- The load-carrying spring inside a foam prosthetic foot, 260 mm long and about 90 mm wide at the ball. The inner and outer forefoot must bend separately on uneven ground.
- Datum: back of the heel, ankle centre line, floor. The sole is 10 mm up at the heel and on the floor at the ball.
- The ankle stands at x = 66 mm with its flat underside 54 mm up: an oval 74 × 44 mm, centred 2.8 mm further back, and stepped up behind x = 32.5 mm. It has a 20 mm spigot, 2.5 mm long, and two side notches centred at x = 83 mm, 8 mm long, 5 mm high, open outward from y = ±14.5 mm.
- An M10 × 25 bolt with a 20 mm washer comes from below; its thread in the ankle starts at 52 mm height.
- The heel cushion has two 3.9 mm pegs, 3 mm high, at x = 38, y = ±14 mm.
- Two tip pads at x = 209, y = −19 and x = 219, y = 15 mm, each with two 4 mm holes 12 mm apart across the foot.
- Loads: 1,350 N at the heel (x = 32 mm), or 675 N on each pad, at times 1,350 N on one. Two million steps; 3,000 a year.

Two million bends and a hard bolted seat in one piece point to a 7075-T6 forging, milled where it mates and peened against fatigue.

The thickness follows the moment. A plain 6 mm leaf would see about 450 MPa where the forefoot divides. This one is 14 mm thick there and tapers to 4.7 mm at the tips, so the inner prong peaks near 675 N × 59 mm / 243 mm³ = 164 MPa when both pads share the load. With all 1,350 N on its pad that doubles to 328 MPa: below a 7075-T6 forging's yield of about 440 MPa, but fit only for occasional steps, not for all two million. A fatigue test has to show how many of them it bears. A 6 mm slit with a round end separates the prongs and stops 11 mm ahead of the seat, so the full width carries either prong's moment from there back.

The seat stands 3 mm above the leaf, with a recess for the spigot and two keys for the notches. A 25 mm boss underneath backs the washer. Two 4 mm holes take the cushion's pegs, and 1 mm pips under each tip locate its pad. The outline has 3° of draft for the die.

CAD program (FreeCAD, mm):

```python
"""Blade."""

import math
import FreeCAD as App
import Part
from FreeCAD import Vector

ANKLE_X = 66
SEAT_Z, SEAT_H, SEAT_FILLET = 54, 3, 2.8  # height of the ankle's underside, the seat's rise over the leaf and the fillet at its foot
BOSS_D, BOSS_H, BOLT_HOLE_D = 25, 5, 11  # under the bolt's washer
PEG_D = 4
PEG_X = 38
PEG_Y = 14
BLADE_T, BLADE_TIP_T, BLADE_TIP_Z = 6, 4.7, 9
BLADE_TAPER = [(113, 14), (138, 9.4), (160, 7.3), (180, 5.9), (200, 5)]  # x and thickness, which falls with the moment at toe-off
BLADE_Z = SEAT_Z - SEAT_H - BLADE_T
BLADE_HEEL, BLADE_KNEE, BLADE_BELLY, BLADE_SHOULDER, BLADE_BALL, BLADE_TIPS = 17, 80, (100, 36), 104, 192, (218, 228)
BLADE_HALF_W, BLADE_EDGES, BLADE_FLARE, BLADE_TIP_R, BLADE_DRAFT = 28, (-33, 29), 165, 7, 3
SLIT_X, SLIT_Y, SLIT_W = 114, -2, 6  # it ends ahead of the seat, where the leaf is thickest
PAD_L = 22
PAD_PROUD = 2
PIP_D, PIP_H, PIP_PITCH, PIP_DRAFT = 4, 1, 12, 20  # two under each prong locate its pad
BASE_X, BASE_HALF_L = -2.8, 36.8
BASE_HALF_W, BASE_FULLNESS = 22, 2.6
EDGE_R = 0.8
KEY_X, KEY_L, KEY_H = 17, 8, 5
KEY_Y, KEY_W, KEY_PLAY, NOTCH_R = 14.5, 3, 0.2, 1.5  # the seat's keys stand in the base's notches
SPIGOT_D, SPIGOT_H, SPIGOT_PLAY = 20, 2.5, 0.1  # centres the ankle on its seat and gives the thread its depth
LEAD_IN = 0.4
PEG_PLACES = [(PEG_X, side * PEG_Y) for side in (-1, 1)]
KEY_PLACES = [(ANKLE_X + KEY_X, side * (KEY_Y + KEY_PLAY + KEY_W / 2)) for side in (-1, 1)]
BOSS_Z = BLADE_Z - BOSS_H
PAD_PLACES = [(tip + PAD_PROUD - PAD_L / 2, (edge + SLIT_Y + math.copysign(SLIT_W / 2, edge)) / 2) for tip, edge in zip(BLADE_TIPS, BLADE_EDGES)]
FAR = 60


def tan(degrees):
    return math.tan(math.radians(degrees))


def polar(r, degrees):
    return r * math.cos(math.radians(degrees)), r * math.sin(math.radians(degrees))


def oval(half_l, half_w, fullness, x=0, z=0):
    """A level oval, fuller than an ellipse."""
    points = []
    for k in range(32):
        c, s = polar(1, 180 + k * 360 / 32)
        r = (abs(c) ** fullness + abs(s) ** fullness) ** (-1 / fullness)
        points.append(Vector(x + half_l * r * c, half_w * r * s, z))
    curve = Part.BSplineCurve()
    curve.interpolate(Points=points, PeriodicFlag=True, Parameters=[float(k) for k in range(33)])
    return Part.Wire([curve.toShape()])


def base_outline(grown, z, x=0):
    """The plan of the ankle's base, and of the seat that it stands on."""
    return oval(BASE_HALF_L + grown, BASE_HALF_W + grown, BASE_FULLNESS, x + BASE_X, z)


def level_spline(points):
    """A spline that starts and ends level."""
    curve = Part.BSplineCurve()
    curve.interpolate(Points=points, InitialTangent=Vector(1, 0, 0), FinalTangent=Vector(1, 0, 0))
    return curve.toShape()


def blade_underside():
    knee, ball = Vector(BLADE_KNEE, 0, BLADE_Z), Vector(BLADE_BALL, 0, BLADE_TIP_Z)
    return [
        Part.makeLine(Vector(0, 0, BLADE_Z), knee),
        level_spline([knee, Vector(BLADE_BELLY[0], 0, BLADE_BELLY[1]), ball]),
        Part.makeLine(ball, Vector(BLADE_TIPS[1] + 1, 0, BLADE_TIP_Z)),
    ]


def rounded_polygon(points, radii):
    """A closed wire with an arc of its own radius at each corner."""
    arcs = []
    for k, (corner, r) in enumerate(zip(points, radii)):
        back = (points[k - 1] - corner).normalize()
        ahead = (points[(k + 1) % len(points)] - corner).normalize()
        half = back.getAngle(ahead) / 2
        reach = r / math.tan(half)
        middle = corner + (back + ahead).normalize() * (r / math.sin(half) - r)
        arcs.append((corner + back * reach, middle, corner + ahead * reach))
    edges = []
    for k, arc in enumerate(arcs):
        start = arcs[k - 1][2]
        if (arc[0] - start).Length > 1e-6:  # some arcs run straight into the next
            edges.append(Part.makeLine(start, arc[0]))
        edges.append(Part.Arc(*arc).toShape())
    return Part.Wire(edges)


def blade_plan(z):
    """The outline with both tips, narrowing upward by the draft; the outer prong ends within the slit's width."""
    inset = (z - BLADE_TIP_Z) * tan(BLADE_DRAFT)
    sides = []
    for tip, edge, side in zip(BLADE_TIPS, BLADE_EDGES, (-1, 1)):
        waist, outer = side * (BLADE_HALF_W - inset), edge - side * inset
        sides.append([(BLADE_HEEL + inset, waist), (BLADE_SHOULDER, waist), (BLADE_FLARE, outer), (tip - inset, outer), (tip - inset, SLIT_Y - SLIT_W / 6 + inset)])
    radii = [BLADE_HALF_W - 3 - inset, FAR, FAR, BLADE_TIP_R - inset]
    points = [Vector(x, y, z) for x, y in sides[0] + sides[1][::-1]]
    return rounded_polygon(points, radii + [SLIT_W / 2 + inset, BLADE_TIP_R - inset] + radii[::-1])


def above_underside(x, thickness):
    """The point at that thickness, square to the blade's underside at x."""
    if x >= BLADE_BALL:
        return Vector(x, 0, BLADE_TIP_Z + thickness)
    curve = blade_underside()[1]
    low, high = curve.FirstParameter, curve.LastParameter
    for _ in range(50):
        at = (low + high) / 2
        if curve.valueAt(at).x < x:
            low = at
        else:
            high = at
    along = curve.tangentAt(at)
    return curve.valueAt(at) + Vector(-along.z, 0, along.x) * thickness


def foot_edges(shape, added, z):
    """The edges at height z where the added body meets the leaf."""
    return [e for e in shape.Edges if abs(e.CenterOfMass.z - z) < 0.01 and e.distToShape(added)[0] < 0.01]


def blade_blank():
    """The leaf with the ankle's seat on top and the bolt's boss below."""
    top, front = BLADE_Z + BLADE_T, BLADE_TIPS[1] + 1
    plan = Part.makeLoft([blade_plan(BLADE_TIP_Z - 1), blade_plan(top + 1)], True, True)

    shoulder, tip = Vector(BLADE_SHOULDER, 0, top), Vector(front, 0, BLADE_TIP_Z + BLADE_TIP_T)
    back = [above_underside(x, thickness) for x, thickness in BLADE_TAPER]
    profile = Part.Face(Part.Wire(blade_underside() + [
        Part.makeLine(Vector(front, 0, BLADE_TIP_Z), tip),
        level_spline([shoulder] + back + [tip]),
        Part.makeLine(shoulder, Vector(0, 0, top)),
        Part.makeLine(Vector(0, 0, top), Vector(0, 0, BLADE_Z)),
    ]))
    profile.translate(Vector(0, -FAR, 0))
    blade = plan.common(profile.extrude(Vector(0, 2 * FAR, 0)))

    seat = Part.makeLoft([base_outline((SEAT_Z - z) * tan(BLADE_DRAFT), z, ANKLE_X) for z in (top - 1, SEAT_Z)], True)
    blade = blade.fuse(seat)
    blade = blade.makeFillet(SEAT_FILLET, foot_edges(blade, seat, top))

    boss_h = BOSS_H + 1
    boss = Part.makeCone(BOSS_D / 2, BOSS_D / 2 + boss_h * tan(BLADE_DRAFT), boss_h, Vector(ANKLE_X, 0, BOSS_Z))
    blade = blade.fuse(boss)
    return blade.makeFillet(EDGE_R, foot_edges(blade, boss, BLADE_Z))


def seat_keys():
    keys = []
    length, height = KEY_L - KEY_PLAY, KEY_H - NOTCH_R
    for x, y in KEY_PLACES:
        key = Part.makeBox(length, KEY_W, height, Vector(x - length / 2, y - KEY_W / 2, SEAT_Z))
        key = key.makeFillet(EDGE_R, [e for e in key.Edges if abs(e.CenterOfMass.z - SEAT_Z - height / 2) < 0.01])
        key = key.makeChamfer(LEAD_IN, [e for e in key.Edges if abs(e.CenterOfMass.z - SEAT_Z - height) < 0.01])
        keys.append(key)
    return keys


def blade_pips():
    return [
        Part.makeCone(PIP_D / 2 - PIP_H * tan(PIP_DRAFT), PIP_D / 2, PIP_H, Vector(x, y + side * PIP_PITCH / 2, BLADE_TIP_Z - PIP_H))
        for x, y in PAD_PLACES
        for side in (-1, 1)
    ]


def split_blade():
    blade = blade_blank().multiFuse(seat_keys())
    front, right, left = BLADE_TIPS[1] + 1, SLIT_Y - SLIT_W / 2, SLIT_Y + SLIT_W / 2
    sides = Part.makePolygon([Vector(SLIT_X, right, 0), Vector(front, right, 0), Vector(front, left, 0), Vector(SLIT_X, left, 0)])
    end = Part.Arc(Vector(SLIT_X, left, 0), Vector(SLIT_X - SLIT_W / 2, SLIT_Y, 0), Vector(SLIT_X, right, 0)).toShape()
    slit = Part.Face(Part.Wire(sides.Edges + [end])).extrude(Vector(0, 0, FAR))
    return blade.cut(slit)


blade = split_blade().multiFuse(blade_pips())

spigot_r = (SPIGOT_D + SPIGOT_PLAY) / 2
blade = blade.cut(Part.makeCylinder(BOLT_HOLE_D / 2, FAR, Vector(ANKLE_X, 0, 0)))
recess = Part.makeCylinder(spigot_r, SPIGOT_H, Vector(ANKLE_X, 0, SEAT_Z - SPIGOT_H - LEAD_IN))
lead_in = Part.makeCone(spigot_r, spigot_r + LEAD_IN, LEAD_IN, Vector(ANKLE_X, 0, SEAT_Z - LEAD_IN))
blade = blade.cut(recess.fuse(lead_in))
for x, y in PEG_PLACES:
    blade = blade.cut(Part.makeCylinder(PEG_D / 2, FAR, Vector(x, y, 0)))

result = blade
Part.show(result)
```
